A folding drone arm is held open by a sleeve that one gloved hand can turn. Please design it.

Measure x along the arm from the hinge pin. Two half cones, one on the body and one on the arm, meet along the axis. Together they form a cone 30.4 mm across at x 7 and 28.4 at x 22. The arm carries a male M28 × 2 thread from x 26 to x 52, the last 1 mm of it chamfered. Hinge ears stand out as far as x 6, and the closed sleeve must stay clear of them.

Closed, it presses the halves together without play. Open, it clears x 22 entirely, so that the arm can swing, but stays on its thread. Expect about 2 N m by hand, rotor vibration, rain and −20 to 50 °C. Yearly need: 80,000.

The sleeve has to travel past the cone and still hold its thread, and that sets its length. Closed, it reaches from x 8.5 to x 37. After 7.5 turns it has moved 15 mm: its front edge stands at x 23.5, and its thread still has 7 of its 8 mm on the arm.

Inside, it matches the cone over about 11 mm. The half angle is 3.8°, flat enough for friction to hold it against vibration. Between cone and thread the bore clears the thread's crests by about 0.2 mm.

Glass-filled nylon is light and doesn't seize on an aluminium thread. The blank is moulded upright, and the thread is then bored and cut on a lathe, which spares an unscrewing core.

Outside it is about 34 mm across, with twelve ribs and a raised front rim for a gloved grip.

CAD program (CadQuery, mm):

```python
"""Lock sleeve, where it stands when closed. Its z is the brief's x, measured from the hinge pin."""

import cadquery as cq

DRAFT = 1  # mouldings
SCARF_FROM, SCARF_TO, SCARF_D, SCARF_END_D = 7, 22, 30.4, 28.4  # body and arm each form half of this cone
SLEEVE_FROM, SLEEVE_THREAD_FROM, SLEEVE_TO, SLEEVE_D, SLEEVE_RIBS = 8.5, 29, 37, 34.4, 12
SLEEVE_THREAD = 28


def turned(profile):
    """Revolves (radius, height) corners about the z axis."""
    return cq.Workplane("XZ").polyline(profile).close().revolve(360, (0, 0), (0, 1))


def grip_ribs(d, start, length, count):
    return (
        cq.Workplane("XY", origin=(0, 0, start))
        .polarArray(d / 2 - 0.7, 180 / count, 360, count)
        .circle(3 / 2)
        .extrude(length, taper=DRAFT)
    )


def lock_sleeve_moulding():
    """Screwed inward, its cone draws the two halves of the scarf together."""
    cone = lambda z: (SCARF_D - (SCARF_D - SCARF_END_D) * (z - SCARF_FROM) / (SCARF_TO - SCARF_FROM)) / 2
    sleeve = turned([
        (0, SLEEVE_FROM),
        (SLEEVE_D / 2 + 0.9, SLEEVE_FROM),
        (SLEEVE_D / 2 + 0.85, SLEEVE_FROM + 2.5),
        (SLEEVE_D / 2, SLEEVE_FROM + 3.5),
        (SLEEVE_D / 2 - 0.4, SLEEVE_TO - 4),
        (SLEEVE_D / 2 - 1.8, SLEEVE_TO),
        (0, SLEEVE_TO),
    ])
    sleeve = sleeve.union(grip_ribs(SLEEVE_D, SLEEVE_FROM + 1, 22, SLEEVE_RIBS))
    return sleeve.cut(turned([
        (0, SLEEVE_FROM),
        (cone(SLEEVE_FROM) + 0.5, SLEEVE_FROM),
        (cone(SLEEVE_FROM + 0.8), SLEEVE_FROM + 0.8),
        (cone(SCARF_TO - 2), SCARF_TO - 2),
        (cone(SCARF_TO - 2) - 0.1, SLEEVE_THREAD_FROM),
        (SLEEVE_THREAD / 2 - 1.2, SLEEVE_THREAD_FROM),
        (SLEEVE_THREAD / 2 - 1.35, SLEEVE_TO),
        (0, SLEEVE_TO),
    ]))


casting = lock_sleeve_moulding()

result = casting.cut(cq.Workplane("XY").circle(SLEEVE_THREAD / 2).extrude(SLEEVE_TO))
```
